We need a removable stop that keeps a turning sieve on its fixed post. Students take it off with their fingers to clean the sieve. It lives in water with glycerol.

Zero is the post's flat top, 12.3 mm across. The sieve's sleeve, 16 mm outside, ends 6 mm above it. Its bore is 9.5 mm at the bottom, opening through a short cone to 11 mm over the top 2.5 mm. The sleeve must turn freely and may lift by 0.7 mm. In the post, an M4 thread starts 0.3 mm down and runs for 8 mm, with clear depth to 11.5 mm. M4 × 16 stainless set screws are in stock.

A finger may knock the cap sideways with 40 N, about 8 mm above zero. Show fine scan lines on top. Make 20 a year.

The cap must clamp on the post and not on the sleeve. Its 8.5 mm stem, 6.7 mm long with its neck, seats on the post's top, so tightening can't take up the 0.7 mm of play. The stem clears the ledge by 0.5 mm a side. Above it a 10.3 mm neck runs in the 11 mm mouth.

The head is 14 × 9 × 3 mm. Its long side overlaps the sleeve's end by 1.5 mm at each end, 0.9 mm of it flat, and the oblong gives fingers a grip.

A set screw, bonded 6.5 mm deep into a drilled 4.2 mm seat, is stronger than a printed M4 thread. A 40 N knock gives about 330 N mm at the stem's foot, or 85 N in the screw, which puts about 1 MPa on its bond.

Resin printing makes the scan lines and a small pip directly. Printed on its back, the cap would rest on just these. So it stands on a short end, with supports there and along the stem's side, where they are trimmed flush. The top, the thrust face and the stem's foot stay free of them.

CAD program (build123d, mm):

```python
"""Cap. Its zero is the head's underside, 6.7 mm above the post's top."""

from build123d import *

LEAD_IN = 0.4  # chamfer of bores, sockets and spigots
BOND_GAP = 0.1  # a side, round what is bonded into a drilled or milled seat
RUNNING_GAP = 0.35
MOUTH_D = 11
LEDGE_DEPTH = 6
CAP_L, CAP_W, CAP_H = 14, 9, 3
CAP_EDGE_R = 0.6
CAP_LINES, CAP_LINE_PITCH, CAP_LINE_R, CAP_LINE_DEPTH = 4, 1.6, 3, 0.06
PIP_R, PIP_H = 3, 0.2  # in the middle of its top
NECK_D, NECK_L = MOUTH_D - 2 * RUNNING_GAP, 2
END_PLAY = 0.7
STEM_D, STEM_L = 8.5, LEDGE_DEPTH + END_PLAY  # seats on the post's top
STUD_D = 4
STUD_SEAT_D, STUD_SEAT_DEPTH = STUD_D + 2 * BOND_GAP, 6.5
UP = (Align.CENTER, Align.CENTER, Align.MIN)
DOWN = (Align.CENTER, Align.CENTER, Align.MAX)


def seat(diameter, depth):
    """Sinks a flat-bottomed hole with its lead-in at each current location."""
    Cylinder(diameter / 2, depth, align=DOWN, mode=Mode.SUBTRACT)
    Cone(diameter / 2, diameter / 2 + LEAD_IN, LEAD_IN, align=DOWN, mode=Mode.SUBTRACT)


with BuildPart() as cap:
    Box(CAP_L, CAP_W, CAP_H, align=UP)
    fillet(cap.edges(), CAP_EDGE_R)
    # Scan lines along the top
    with BuildSketch(Plane.YZ):
        with Locations((0, CAP_H + CAP_LINE_R - CAP_LINE_DEPTH)), GridLocations(CAP_LINE_PITCH, 0, CAP_LINES, 1):
            Circle(CAP_LINE_R)
    extrude(amount=CAP_L, both=True, mode=Mode.SUBTRACT)
    # Pip
    with BuildSketch(Plane.XZ):
        with Locations((0, CAP_H + PIP_H - PIP_R)):
            Circle(PIP_R)
        Rectangle(PIP_R, CAP_H + PIP_R, align=Align.MIN, mode=Mode.INTERSECT)
    revolve(axis=Axis.Z)
    # Neck, which bulges from under the cap, and its stem
    with BuildSketch(Plane.XZ):
        Polygon((0, NECK_D / 2 - STEM_D / 2), (0, -STEM_L), (STEM_D / 2 - LEAD_IN, -STEM_L), (STEM_D / 2, LEAD_IN - STEM_L),
                (STEM_D / 2, STEM_D / 2 - NECK_D / 2 - NECK_L), (NECK_D / 2, -NECK_L), (NECK_D / 2, 0),
                (STEM_D / 2, NECK_D / 2 - STEM_D / 2), align=None)
    revolve(axis=Axis.Z)
    # Seat for the stud
    with Locations(Location((0, 0, -STEM_L), (180, 0, 0))):
        seat(STUD_SEAT_D, STUD_SEAT_DEPTH)

result = cap.part
```
